A user pours a water sample into this part, which also clamps the filter disc below it. Heights are from the disc's top face.

- Sample: 100 ml, its level visible from outside.
- Room: 70 mm across, up to +69.
- Disc: 47 mm across, to stay open over 36 mm. It rests on a hard rim from radius 18 to 19.25, then on a rubber ring to 21.75. It must not turn or wrinkle during closing.
- Holder: female thread 53 × 2, three starts, right hand, from +1.35 to −6.35; gutter floor at −6.85. Its collar, 58 mm across, ends at +1.35.
- Eight lugs inside the thread, radius 23.65 to 24.5, tops at +1.35: stay clear.
- Clamping: 135 N at 2 N m.
- Steam at 121 °C, unclamped.
- 20,000 a year.

Polycarbonate is clear and keeps its shape in the steam. The part is injection moulded on a polished core.

The foot is a flat ring from 36.6 to 43.6 mm inside its edge radii, so it bears on both the hard rim and the rubber. It is polished and has no seam: it slides on the disc while the rubber below holds the disc still. Outside 44 mm the face rises at 45°, clear of the disc's edge and the lugs.

A sleeve reaches 6 mm down between lugs and collar and carries the thread, which two slides form. The shoulder stops 0.4 mm above the collar, so the foot always lands first.

Above the foot a 20° slope opens to a 50.4 mm bore, which drains fully and holds 100 ml within 50 mm of height. The wall is 1.8 mm and leans out 1° as draft. The flange's underside marks the 100 ml level, and 5.5 mm remains to the brim. A nub at the flange takes the gate.

The model, in FreeCAD:

```python
"""Funnel."""

import math
import FreeCAD as App
import Part
from FreeCAD import Vector

DRAFT, RIB_DRAFT = 1, 0.5
EDGE = 0.5
FINE_EDGE = 0.3
PLAY = 0.2  # a side, between moulded pieces
BASE_H = 18.5
THREAD_D = 53
SEAT_D, SEAT_DEPTH = 47.3, 1.5  # the disc's seat, between lugs that end level with the holder's collar
LUG_T = 0.8
MEMBRANE_T = 0.15
OPEN_D = 36
FUNNEL_D, FUNNEL_WALL, FUNNEL_TAPER, FUNNEL_H = 54, 1.8, 1, 55.5
FLANGE_D, FLANGE_Z, FLANGE_H = 60, 50, 2
RIM_D, RIM_WALL = 58, 1.5
NUB_W = 1.6
NUB_OUT = 0.2
NUB_DROP = 0.8
FOOT_D, FOOT_T, FOOT_RELIEF, INNER_SLOPE = 44, 1.3, 1.8, 20  # foot and ledge drain inward
SLEEVE_H = 6  # the threaded sleeve reaches down round the seat


def spread(length, angle):
    """How far a face at that angle leans out over a length."""
    return length * math.tan(math.radians(angle))


LAND_Z = BASE_H - SEAT_DEPTH  # the top of the hard rim, from the holder's lower edge
LUG_R = SEAT_D / 2 + LUG_T
FOOT_Z = LAND_Z + MEMBRANE_T  # once the rubber ring is squeezed, the foot lands on the disc over the hard rim
THREAD_TOP = BASE_H - FOOT_Z
SHOULDER_Z = THREAD_TOP + 2 * PLAY
WALL_TOP_R = FUNNEL_D / 2 + spread(FLANGE_Z - SHOULDER_Z, FUNNEL_TAPER)


def profile(corners, *blends):
    """Face in the XZ plane through (r, z) corners; each blend is a list of corners and their radius."""
    radii = {corner: radius for rounded, radius in blends for corner in rounded}
    points = [Vector(r, 0, z) for r, z in corners]
    starts, ends, arcs = [], [], []
    for i, (corner, point) in enumerate(zip(corners, points)):
        radius = radii.get(corner)
        if radius is None:
            starts.append(point)
            ends.append(point)
            arcs.append(None)
            continue
        back = (points[i - 1] - point).normalize()
        ahead = (points[(i + 1) % len(points)] - point).normalize()
        half = back.getAngle(ahead) / 2
        reach = radius / math.tan(half)
        middle = point + (back + ahead).normalize() * (radius / math.sin(half) - radius)
        starts.append(point + back * reach)
        ends.append(point + ahead * reach)
        arcs.append(Part.Arc(starts[-1], middle, ends[-1]).toShape())
    edges = []
    for i, arc in enumerate(arcs):
        if arc:
            edges.append(arc)
        edges.append(Part.LineSegment(ends[i], starts[(i + 1) % len(points)]).toShape())
    return Part.Face(Part.Wire(edges))


flange_top, bore_r = FLANGE_Z + FLANGE_H, FUNNEL_D / 2 - FUNNEL_WALL
rim_r, rim_lean = RIM_D / 2 - RIM_WALL, spread(FUNNEL_H - flange_top, DRAFT)
foot = [(OPEN_D / 2, 0), (FOOT_D / 2, 0), (FOOT_D / 2 + FOOT_RELIEF, FOOT_RELIEF), (LUG_R + PLAY, FOOT_RELIEF)]
sleeve = [(LUG_R + PLAY + spread(SLEEVE_H + FOOT_RELIEF, RIB_DRAFT), -SLEEVE_H), (THREAD_D / 2, -SLEEVE_H)]
shoulder = [(THREAD_D / 2, SHOULDER_Z), (FUNNEL_D / 2, SHOULDER_Z)]
flange = [(WALL_TOP_R, FLANGE_Z), (FLANGE_D / 2, FLANGE_Z), (FLANGE_D / 2, flange_top)]
rim = [(RIM_D / 2, flange_top), (RIM_D / 2 - rim_lean, FUNNEL_H), (rim_r, FUNNEL_H)]
ledge_w = rim_r - rim_lean - (WALL_TOP_R - FUNNEL_WALL)
ledge = [(rim_r - rim_lean, flange_top), (WALL_TOP_R - FUNNEL_WALL, flange_top - spread(ledge_w, INNER_SLOPE))]
cone = [(bore_r, FOOT_T + spread(bore_r - OPEN_D / 2, INNER_SLOPE)), (OPEN_D / 2 + spread(FOOT_T, DRAFT), FOOT_T)]
section = profile(
    [*foot, *sleeve, *shoulder, *flange, *rim, *ledge, *cone],
    ([*foot[1:3], *sleeve, *flange, *rim[1:], *ledge], EDGE),
    ([foot[0], foot[3]], FINE_EDGE),
    (shoulder[:1], PLAY),
    (cone, FUNNEL_WALL / 2),
)
funnel = section.revolve(Vector(0, 0, 0), Vector(0, 0, 1), 360)

# Nub across flange and rim, which takes the gate
under = (FLANGE_D / 2 + NUB_OUT, FLANGE_Z - NUB_DROP)
nub = profile(
    [(WALL_TOP_R - EDGE, FLANGE_Z - NUB_DROP), under, (FLANGE_D / 2 + NUB_OUT, flange_top),
     (RIM_D / 2 + NUB_OUT, FUNNEL_H - EDGE), (WALL_TOP_R, FUNNEL_H - EDGE)],
    ([under], EDGE),
)
nub = nub.translated(Vector(0, -NUB_W / 2, 0)).extrude(Vector(0, NUB_W, 0))

result = funnel.fuse(nub).removeSplitter()
Part.show(result)
```
